Before their glue sets, eighteen arc magnets must be held in place on a steel core 35.1 mm across and 70.5 mm long. Each magnet spans 48 degrees, is 23 mm long and reaches from 17.6 to 20.1 mm radius; they stand in three rows from 1.5 mm behind the core's front end, six to a row at 60 degrees, each row turned 6.67 degrees from the last, with a north pole of the middle row over a flat on the shaft. That shaft is 18.04 mm across, its flat lies 6.5 mm from the axis and starts 0.5 mm before the core's rear end, a sleeve with a 40.4 mm bore goes over everything, and 1,000 rotors a year run at 3,000 rpm.

The part only sets positions, since the glue and the sleeve carry the forces. Its staggered windows open in many directions, which would need a mould with many slides. At 1,000 a year I print it in nylon powder.

It is a cup with a 35.5 mm bore that slides over the core from the rear. Its 1.5 mm floor has a flatted hole with 0.1 mm play at the shaft's flat, and that clocks all eighteen magnets at once.

The outside is 40 mm. The magnets stand 0.1 mm above it, so the cage never lifts the sleeve. Each window has 0.2 mm play at every side. The windows of neighbouring rows run into each other, so no ring parts the rows and the magnets follow on at 23 mm. The bars between windows are 10.7 degrees wide; from row to row they still overlap by 4 degrees, about 1.3 mm, which keeps the cage in one piece.

CAD program (FreeCAD, mm):

```python
"""Magnet cage. A cup over the core. Its windows set the magnets' pitch and stagger, and its floor sits on the shaft's flat."""

import math
import FreeCAD as App
import Part
from FreeCAD import Vector

SLOTS = 9
POLES = 6
ROWS = 3
MAGNET_L = 23
MAGNET_ARC = 48
STAGGER = 360 / math.lcm(SLOTS, POLES) / ROWS
CAGE_D, CAGE_END, CAGE_PLAY = 40, 1.5, 0.2
CORE_D = 35.1
CORE_BORE = 18
CORE_L = ROWS * MAGNET_L + CAGE_END
SLEEVE_D = 41
TIMING_FLAT = 6.5


def row(k, ways, pitch):
    return (k - (ways - 1) / 2) * pitch


NORTH_POLES = [(k, pole * 360 / POLES + row(k, ROWS, STAGGER)) for k in range(ROWS) for pole in range(0, POLES, 2)]
SOUTH_POLES = [(k, bearing + 360 / POLES) for k, bearing in NORTH_POLES]


def sector(bore, outer, start, end):
    """Face of part of a ring."""
    angles = [math.radians(a) for a in (start, (start + end) / 2, end)]
    inside, outside = ([Vector(d / 2 * math.cos(a), d / 2 * math.sin(a), 0) for a in angles] for d in (bore, outer))
    return Part.Face(Part.Wire([
        Part.makeLine(inside[0], outside[0]),
        Part.Arc(*outside).toShape(),
        Part.makeLine(outside[2], inside[2]),
        Part.Arc(*reversed(inside)).toShape(),
    ]))


def flatted(d, flat):
    """Face of a circle with a flat on its +x side."""
    y = math.sqrt((d / 2) ** 2 - flat ** 2)
    top, bottom = Vector(flat, y, 0), Vector(flat, -y, 0)
    arc = Part.Arc(top, Vector(-d / 2, 0, 0), bottom).toShape()
    return Part.Face(Part.Wire([arc, Part.makeLine(bottom, top)]))


half = MAGNET_ARC / 2 + math.degrees(2 * CAGE_PLAY / CORE_D)
cage = Part.makeCylinder(CAGE_D / 2, CORE_L + CAGE_END)
bore = flatted(CORE_BORE + 2 * CAGE_PLAY, TIMING_FLAT + CAGE_PLAY / 2)
cage = cage.cut(bore.extrude(Vector(0, 0, CORE_L + CAGE_END)))
cage = cage.cut(Part.makeCylinder(CORE_D / 2 + CAGE_PLAY, CORE_L))
for k, bearing in NORTH_POLES + SOUTH_POLES:
    window = sector(CORE_D, SLEEVE_D, bearing - half, bearing + half)
    window.translate(Vector(0, 0, CAGE_END + k * MAGNET_L - CAGE_PLAY))
    cage = cage.cut(window.extrude(Vector(0, 0, MAGNET_L + 2 * CAGE_PLAY)))

result = cage
Part.show(result)
```
